The pedestal joins a pole to the fixed shaft on which a 10 kg camera-sized head turns. It passes on 12 N·m about the shaft, and about 36 N·m of overturning in a gust. Quantity: 1,000 a year.

Heights are from the pole flange's top face, in mm.
- Flange: 174 across, bore 50, four M8 on a 132 circle.
- Shaft: 30 diameter with a 6 mm key, 20 long with round ends, which stands 2.5 proud. Its shoulder bears at 57, and a locknut with a 42 mm washer pulls up against a face at 36. The shaft ends at 27.
- An O-ring 37 x 2 seals round the shaft above the shoulder's seat. There the shaft widens from 36.4 across at 57 to 40 at 61.
- A plate 88 x 64 closes the nut's room from below at 26, with two M4 screws at ±38 and an O-ring 52 x 1.5.
- The turning head's lowest ring, 76 across, runs at 61.
- One side shows a name plate 88 x 34.

It stands outdoors. Water that gets under it must drain into the pole.

Two jobs meet here: a wide foot for the overturning load, and a sealed hub for the shaft. A casting gives both in one piece. At 1,000 a year a gravity die pays, and A356 fills it well.

The outside is a square skirt with 5 mm walls and 1.5° of draft, open below so that water drains into the pole. Four lugs on a 9 mm base put the M8 bolts outside the skirt, within a spanner's reach.

The hub hangs inside. Between 36 and 57 mm it grips 21 mm of shaft. At 12 N·m the key pushes with 800 N on about 35 mm² of keyway, or 23 MPa, which cast aluminium carries. Below it, a 48 mm room takes the locknut, and a groove 1.15 mm deep takes the closing plate's O-ring. Two ribs hold that plate's screws.

The top boss ends at 60 mm, 1 mm below the turning ring. Flange, groove and bore are machined in one set-up, and the shoulder's seat from above, square to the bore, so the shaft stands square to the pole. The keyway is broached.

The model, in CadQuery:

```python
"""Pedestal."""

import math
import cadquery as cq

TOP_BOLT_R = 66
PED_W, PED_R, PED_H, PED_WALL = 108, 12, 55, 5
PED_BASE_W, PED_BASE_T, PED_LUG_D = 116, 9, 24
PED_BOSS_D, PED_BOSS_TOP = 66, 60
PED_HUB_D, PED_NUT_D, PED_HUB_Z = 62, 48, 36  # the hub, and the room for the locknut in it
PED_POCKET = (40.6, 3)  # for the O-ring that keeps rain out of the keyway
PED_GROOVE = (51.5, 55.7, 1.15)  # for the O-ring under which the closing plate shuts the hub
PED_PLATE, PED_PLATE_T, PED_PLATE_Z, PED_PLATE_PITCH = (88, 34), 1.5, 31, (78, 24)  # the name plate
RING_PLATE_Z = 26
RING_POST_X = 38
RING_POST_D = 12
DRAFT = 1.5
WHEEL_BORE = 30
KEY_W = 6
KEY_RISE = 2.8
PITCHES = {3: 0.5, 4: 0.7, 5: 0.8, 6: 1, 8: 1.25}
CLEAR = {3: 3.4, 4: 4.5, 5: 5.5, 6: 6.6, 8: 9, 10: 11}


def level(z):
    return cq.Workplane("XY", origin=(0, 0, z))


def rounded(width, height, radius):
    return cq.Sketch().rect(width, height).vertices().fillet(radius)


def spun(profile):
    """A solid of revolution about z from its (radius, height) outline."""
    return cq.Workplane("XZ").polyline(profile).close().revolve(360, (0, 0), (0, 1))


def boss(d, foot_d, height, blend=2):
    """A drafted boss that stands on z = 0, blended into the wall below it."""
    section = (
        cq.Sketch()
        .polygon([
            (0, -1),
            (foot_d / 2 + 2 * blend, -1),
            (foot_d / 2 + 2 * blend, 0),
            (foot_d / 2, 0),
            (d / 2, height),
            (0, height),
            (0, -1),
        ])
        .vertices(cq.selectors.NearestToPointSelector((foot_d / 2, 0, 0)))
        .fillet(blend)
    )
    return cq.Workplane("XZ").placeSketch(section).revolve(360, (0, 0), (0, 1))


def base_outline():
    """A rounded square with a lug in the middle of each side."""
    side, lug = PED_BASE_W / 2, PED_LUG_D / 2
    straight = side - (PED_R + 4)
    outline = cq.Workplane("XY").moveTo(side, -straight)
    for c, s in [(1, 0), (0, 1), (-1, 0), (0, -1)]:

        def turned(x, y):
            return c * x - s * y, s * x + c * y

        outline = (
            outline.lineTo(*turned(side, -lug))
            .lineTo(*turned(TOP_BOLT_R, -lug))
            .tangentArcPoint(turned(TOP_BOLT_R, lug), relative=False)
            .lineTo(*turned(side, lug))
            .lineTo(*turned(side, straight))
            .tangentArcPoint(turned(straight, side), relative=False)
        )
    return outline.close()


RING_POSTS = [(-RING_POST_X, 0), (RING_POST_X, 0)]
PED_PLATE_Y = PED_PLATE_T - PED_W / 2


def pedestal_casting():
    """A skirt that drains into the pole, round a hub that is sealed at both ends."""
    skirt_w = PED_W + 1
    ceiling = PED_H - PED_WALL
    skirt = (
        level(PED_BASE_T)
        .placeSketch(rounded(skirt_w, skirt_w, PED_R))
        .extrude(PED_H - PED_BASE_T, taper=DRAFT)
    )
    body = base_outline().extrude(PED_BASE_T, taper=2 * DRAFT).union(skirt)
    body = body.faces(">Z").edges().fillet(4)
    foot = cq.selectors.BoxSelector(
        (-skirt_w / 2 - 0.5, -skirt_w / 2 - 0.5, PED_BASE_T - 0.1),
        (skirt_w / 2 + 0.5, skirt_w / 2 + 0.5, PED_BASE_T + 0.1),
        boundingbox=True,
    )
    body = body.edges(foot).fillet(2)
    body = body.union(boss(PED_BOSS_D, PED_BOSS_D + 1, PED_BOSS_TOP - PED_H).translate((0, 0, PED_H)))

    inside_w = skirt_w - 2 * PED_WALL
    body = body.cut(
        level(0).placeSketch(rounded(inside_w, inside_w, PED_R - 4)).extrude(ceiling, taper=DRAFT)
    )
    rim = cq.selectors.BoxSelector(
        (-PED_W, -PED_W, ceiling - 0.1), (PED_W, PED_W, ceiling + 0.1), boundingbox=True
    )
    body = body.edges(rim).fillet(3)
    hub = boss(PED_HUB_D, PED_HUB_D + 1.5, ceiling - RING_PLATE_Z)
    body = body.union(hub.rotate((0, 0, 0), (1, 0, 0), 180).translate((0, 0, ceiling)))

    # ribs that carry the closing plate
    ribs = (
        level(PED_H - 2)
        .pushPoints(RING_POSTS)
        .slot2D(16 + RING_POST_D + 2, RING_POST_D + 2)
        .extrude(RING_PLATE_Z + 2 - PED_H, taper=DRAFT)
    )
    nut_room = cq.Solid.makeCone(
        PED_NUT_D / 2 + 0.3, PED_NUT_D / 2, PED_HUB_Z - RING_PLATE_Z, cq.Vector(0, 0, RING_PLATE_Z)
    )
    return body.union(ribs).cut(cq.Workplane(obj=nut_room))


pedestal = pedestal_casting()

# the bore, with the O-ring's pocket at its top
pocket_r, pocket_z = PED_POCKET[0] / 2, PED_BOSS_TOP - PED_POCKET[1]
pedestal = pedestal.cut(
    spun([
        (0, PED_BOSS_TOP),
        (pocket_r + 0.4, PED_BOSS_TOP),
        (pocket_r, PED_BOSS_TOP - 0.4),
        (pocket_r, pocket_z),
        (WHEEL_BORE / 2 + 0.5, pocket_z),
        (WHEEL_BORE / 2, pocket_z - 0.5),
        (WHEEL_BORE / 2, 0),
        (0, 0),
    ])
)
pedestal = pedestal.cut(
    level(0).box(WHEEL_BORE / 2 + KEY_RISE, KEY_W, PED_BOSS_TOP, centered=(False, True, False))
)
pedestal = pedestal.cut(
    level(0).polarArray(TOP_BOLT_R, 0, 360, 4).circle(CLEAR[8] / 2).extrude(PED_BASE_T)
)
pedestal = pedestal.cut(
    level(RING_PLATE_Z).circle(PED_GROOVE[1] / 2).circle(PED_GROOVE[0] / 2).extrude(PED_GROOVE[2])
)

# blind tapped holes, drilled three pitches deeper than the thread
posts = level(RING_PLATE_Z).pushPoints(RING_POSTS)
pedestal = pedestal.cut(posts.circle(4 / 2).extrude(10))
pedestal = pedestal.cut(posts.circle((4 - PITCHES[4]) / 2).extrude(10 + 3 * PITCHES[4]))

# the name plate's seat and screws
plate = cq.Workplane("XZ", origin=(0, PED_PLATE_Y, PED_PLATE_Z))
pedestal = pedestal.cut(
    plate.placeSketch(rounded(PED_PLATE[0] + 1, PED_PLATE[1] + 1, 4)).extrude(3)
)
pedestal = pedestal.cut(plate.rarray(*PED_PLATE_PITCH, 2, 2).circle(3 / 2).extrude(-8))

result = pedestal
```
